A robot's wrist tilts between two cheeks. A reducer at one cheek locates it; this part supports it at the other, and lets wires through.

Datum: the outer face of the cheek, on the tilt axis.

- The cheek is 8 mm thick, with a 34 mm bore and four M3 tapped holes on a 43 mm circle, at 45° to the line along which the leads come in.
- The wrist carries a ball bearing, 25 mm bore and 7 mm wide, from 9 to 16 mm inward of the datum. Its inner ring is 28.8 mm outside.
- The part goes in from outside, once the wrist is between the cheeks.
- It must not push the wrist sideways, as the reducer fixes that position.
- Radial load at the bearing: 800 N.
- Two leads pass along the axis, in a snap-in bush for a 20 mm hole.
- The leads come along the outside of the cheek, 4 mm from its face, and turn in at the axis.
- 400 a year.

One flanged, hollow journal does all this. I turn it from C45 bar. Journal, shoulder and pilot are cut in one chucking, so that they run true to each other, and the steel is blackened.

The flange is 52 mm across and only 2.5 mm thick, which keeps it under the incoming leads. Four 3.4 mm holes take its M3 cap screws. Their heads stand 5.5 mm off the cheek, higher than the near side of the leads, which pass between them. A 34 mm pilot, 0.03 mm under the bore, centres it in the cheek.

The journal is 0.015 mm under 25 mm, so the bearing slides on. The shoulder stops 0.5 mm short of the inner ring, and the wrist stays where the reducer holds it. The shoulder's 28 mm diameter is less than the inner ring's.

A 20 mm bore leaves a wall of 2.5 mm. The load acts 4 mm from the shoulder: 800 × 4 = 3,200 N mm on 906 mm³, or 3.5 MPa.

The part in FreeCAD (millimetres):

```python
"""Wrist stub."""

import math
import FreeCAD as App
import Part
from FreeCAD import Vector

LEAD_IN = 0.5           # chamfer at pilots and seats
PILOT_PLAY = 0.03       # comes off the spigot
CLEAR = {3: 3.4, 4: 4.5, 5: 5.5, 6: 6.6}
FORK_SIDE = 57
CHEEK_IN = 49
CHEEK_BORE = 34
WRIST_HALF = 48
STUB_BEARING = (25, 37, 7)                  # 6805-2RS: bore, outside, width
STUB_PLAY = (0.015, 0.5)                    # the inner ring floats, as the reducer locates the wrist: on the journal, to the shoulder
STUB_FLANGE, STUB_PCD, STUB_BORE = (52, 2.5), 43, 20


def polar(r, angle):
    return r * math.cos(math.radians(angle)), r * math.sin(math.radians(angle))


def circle_of(count, pcd, first=0):
    return [polar(pcd / 2, first + 360 * k / count) for k in range(count)]


def revolved(points):
    """The section (radius, height), turned about the Z axis."""
    corners = [Vector(r, 0, z) for r, z in points]
    face = Part.Face(Part.makePolygon(corners + corners[:1]))
    return face.revolve(Vector(0, 0, 0), Vector(0, 0, 1), 360)


def drill(body, points, d, depth):
    holes = [Part.makeCylinder(d / 2, depth, Vector(x, y, 0)) for x, y in points]
    return body.cut(holes)


def turned(section):
    outside, inside = section
    return revolved(outside + inside[::-1])


def stub_section():
    """It carries the inner ring of the wrist's second bearing, and the two leads pass through it"""
    flange, t, c, bore = STUB_FLANGE[0] / 2, STUB_FLANGE[1], LEAD_IN, STUB_BORE / 2
    pilot, journal = (CHEEK_BORE - PILOT_PLAY) / 2, (STUB_BEARING[0] - STUB_PLAY[0]) / 2
    cheek, shoulder, end = CHEEK_IN - FORK_SIDE + 0.5, WRIST_HALF - FORK_SIDE + STUB_PLAY[1], WRIST_HALF - FORK_SIDE - STUB_BEARING[2]
    return ([(flange, t), (flange, 0), (pilot, 0), (pilot, cheek + c), (pilot - c, cheek), (14, cheek), (14, shoulder), (journal, shoulder), (journal, end + c), (journal - c, end)],
            [(bore + 2, t), (bore, t - 2), (bore, end + c), (bore + c, end)])


stub = turned(stub_section())
stub = drill(stub, circle_of(4, STUB_PCD, 45), CLEAR[3], STUB_FLANGE[1])

result = stub
Part.show(result)
```
